Design the shaft of a small hybrid stepper motor that drives a belt; 2,000 a year, up to 1,800 rpm. Positions run from its front end. A belt pinion of 5 mm bore slides on from the front, and its set screw bears at 12. Bearings of 5 x 13 x 4 lie from 15.8 to 19.8 and from 58.8 to 62.8; their inner rings are 7.6 mm outside.

The rotor has a 7 mm bore, contains axial magnets, and sits from 23.8 to 54.8. It must be pushed on from the rear to a definite stop. An encoder disc of 4.985 mm bore is pressed on from 67.8 to 71.6. Torque is 0.14 Nm, and the belt pulls sideways with 27 N at 5.2.

Magnets in the rotor decide the material: a magnetic shaft would lead part of their flux away. 303 stainless is practically non-magnetic and turns well.

The highest bending is at the front bearing, 27 x 12.6 = 340 Nmm, or 28 MPa on 5 mm. The standard 5 mm ends are strong enough.

An 8 mm collar in front of the rotor is its stop. Toward the bearing the collar tapers to 6.6 mm, so it meets only the inner ring. The rotor's seat is 7.02 mm, a light press. Behind it the shaft is 6.6 mm with a short taper, which leads the rotor on straight.

The bearing seats are 0.005 mm over 5, and the rear one runs on to carry the disc. The front end is 4.98 mm, so the pinion slides. A flat 14 mm long, 2 mm from the axis, takes its screw. All seats are ground in one holding, so that the rotor runs true in its stator.

The part in CadQuery (millimetres):

```python
"""Motor shaft."""

import cadquery as cq

EDGE = 0.3  # broken edges and lead-ins
SNUG = 0.005
LIGHT = 0.01
SLIP = -0.02
HOUSING_L = 33
MOTOR_BEARING = (5, 13, 4)
COVER_L = 12
BACK_Y = HOUSING_L + COVER_L
ADAPTER_T = 4
MOTOR_Y = BACK_Y + ADAPTER_T
MOTOR_L = 39
FRONT_CAP_L = 8
COIL_ROOM_L = 4
STATOR_Y, HOOD_Y = MOTOR_Y + FRONT_CAP_L, MOTOR_Y + MOTOR_L
STATOR_L = HOOD_Y - STATOR_Y
ROTOR_L = STATOR_L
ROTOR_BORE = 7
SHAFT_Y, SHAFT_FLAT, SHAFT_COLLAR_D, SHAFT_NECK_D = 33.2, (2, 14), 8, 6.6  # the flat's height and length; the rotor lands on the collar
DISC_Z = 13
DISC_HUB = (8, 3.8)
SHAFT_D, SHAFT_L = MOTOR_BEARING[0], HOOD_Y + DISC_Z + DISC_HUB[1] - SHAFT_Y
SHAFT_BODY = (MOTOR_Y + MOTOR_BEARING[2] - SHAFT_Y, HOOD_Y + COIL_ROOM_L - SHAFT_Y)
ROTOR_SEAT = (STATOR_Y - SHAFT_Y, STATOR_Y + ROTOR_L - SHAFT_Y)
SHAFT_PROFILE = [  # diameter, height
    (0, 0),
    (SHAFT_D + SLIP, 0),
    (SHAFT_D + SLIP, SHAFT_BODY[0] - MOTOR_BEARING[2]),
    (SHAFT_D + SNUG, SHAFT_BODY[0] - MOTOR_BEARING[2]),
    (SHAFT_D + SNUG, SHAFT_BODY[0]),
    (SHAFT_NECK_D, SHAFT_BODY[0]),
    (SHAFT_COLLAR_D, SHAFT_BODY[0] + 0.7),
    (SHAFT_COLLAR_D, ROTOR_SEAT[0]),
    (ROTOR_BORE + 2 * LIGHT, ROTOR_SEAT[0]),
    (ROTOR_BORE + 2 * LIGHT, ROTOR_SEAT[1]),
    (SHAFT_NECK_D, ROTOR_SEAT[1] + 0.8),  # leads the rotor on
    (SHAFT_NECK_D, SHAFT_BODY[1]),
    (SHAFT_D + SNUG, SHAFT_BODY[1]),
    (SHAFT_D + SNUG, SHAFT_L),
    (0, SHAFT_L),
]

shaft = (
    cq.Workplane("XZ")
    .polyline([(d / 2, z) for d, z in SHAFT_PROFILE])
    .close()
    .revolve(360, (0, 0, 0), (0, 1, 0))
    .faces("<Z or >Z")
    .edges("%CIRCLE")
    .chamfer(EDGE)
)
flat = (
    cq.Workplane("XY")
    .box(SHAFT_D, SHAFT_D, SHAFT_FLAT[1], centered=(True, False, False))
    .translate((0, SHAFT_FLAT[0], 0))
)

result = shaft.cut(flat)
```
